The moving barrel of an outboard steering cylinder drives a swinging link through this part. The datum is the top of the barrel's pad, midway between two screws; x runs outward along the barrel, y towards the motor.

- Screws at x = ±16.5: M12, with 12.48 mm fitted shanks. Heads are 18.5 mm across and 6 mm high, with rims 2.8 mm thick.
- A 16.5 × 3 mm locking disc at the datum is clamped on both rims by an M4 screw.
- Pivot pin at x = 56, y = 21: 13.97 mm spigot, with an M12 nut underneath.
- The link's underside is 11 mm above the pad, on a 1.5 mm bush flange. Until it is joined to the tiller, the link can swing over the screws.
- Load: 5.0 kN along the link, at up to 28° to the barrel.
- Keep within y = 47.
- Salt spray; 2,000 a year.

Taking the 1.5 mm bush flange from 11 mm leaves about 9.5 mm, which is 3/8 in flat bar. I use cold-drawn 304 for its 400 MPa yield and salt resistance. A laser cuts the outline without a die; the holes are then machined in one set-up, and the plate is electropolished.

The outline wraps closely round the screws and the pivot. It leaves 13 mm of metal round the 14 mm pin hole and reaches y = 41.

Screw heads 6 mm high would foul the link, so they sit in 20 mm recesses 5 mm deep. They then stand 1 mm above the plate, 0.5 mm under the link. About 4.5 mm of plate remains under each head. The 12.5 mm holes fit the screw shanks, which can carry load if friction slips.

A middle recess, 17 mm across and 2.5 mm deep, leaves 0.3 mm under the locking disc, so the disc clamps on the screw rims and not on the plate.

The model, in FreeCAD:

```python
"""Link plate."""

import math
import FreeCAD as App
import Part
from FreeCAD import Vector

PAD_PITCH = 33
SHANK_SEAT = (12.5, 4.5)  # H7, for the plate screws' fitted shanks
PLATE_T, PIVOT_X, PIVOT_Y = 9.53, 56, 21
PLATE_LOBES = [(-PAD_PITCH / 2, 0, 15.5), (PIVOT_X, 4.5, 20), (PIVOT_X, PIVOT_Y, 20)]  # x, y, radius
HEAD_RECESS = (20, 5)
DISC_RECESS = (17, 2.5)
DISC_SCREW = 4
EDGE_BREAK = 0.8
PIN_SPIGOT = (14, 8.5)


def rim_point(lobe, angle):
    x, y, r = lobe
    return Vector(x + r * math.cos(angle), y + r * math.sin(angle), 0)


def belt(lobes):
    """The face inside a belt round (x, y, radius) circles, listed anticlockwise."""
    outs = []
    for a, b in zip(lobes, lobes[1:] + lobes[:1]):
        outs.append(math.atan2(b[1] - a[1], b[0] - a[0]) - math.acos((a[2] - b[2]) / math.dist(a[:2], b[:2])))
    edges = []
    for k, lobe in enumerate(lobes):
        start, end = outs[k - 1], outs[k]
        middle = start + (end - start) % (2 * math.pi) / 2
        side = Part.LineSegment(rim_point(lobes[k - 1], start), rim_point(lobe, start))
        arc = Part.Arc(rim_point(lobe, start), rim_point(lobe, middle), rim_point(lobe, end))
        edges += [side.toShape(), arc.toShape()]
    return Part.Face(Part.Wire(edges))


plate = belt(PLATE_LOBES).extrude(Vector(0, 0, PLATE_T))
top_edges = [e for e in plate.Edges if e.CenterOfMass.z > PLATE_T - 0.01]
plate = plate.makeChamfer(EDGE_BREAK, top_edges)

# x, y, diameter, depth from the top
for x, y, diameter, depth in [
    (-PAD_PITCH / 2, 0, HEAD_RECESS[0], HEAD_RECESS[1]),
    (-PAD_PITCH / 2, 0, SHANK_SEAT[0], PLATE_T),
    (PAD_PITCH / 2, 0, HEAD_RECESS[0], HEAD_RECESS[1]),
    (PAD_PITCH / 2, 0, SHANK_SEAT[0], PLATE_T),
    (0, 0, DISC_RECESS[0], DISC_RECESS[1]),
    (0, 0, DISC_SCREW, PLATE_T),
    (PIVOT_X, PIVOT_Y, PIN_SPIGOT[0], PLATE_T),
]:
    plate = plate.cut(Part.makeCylinder(diameter / 2, depth, Vector(x, y, PLATE_T - depth)))

result = plate
Part.show(result)
```
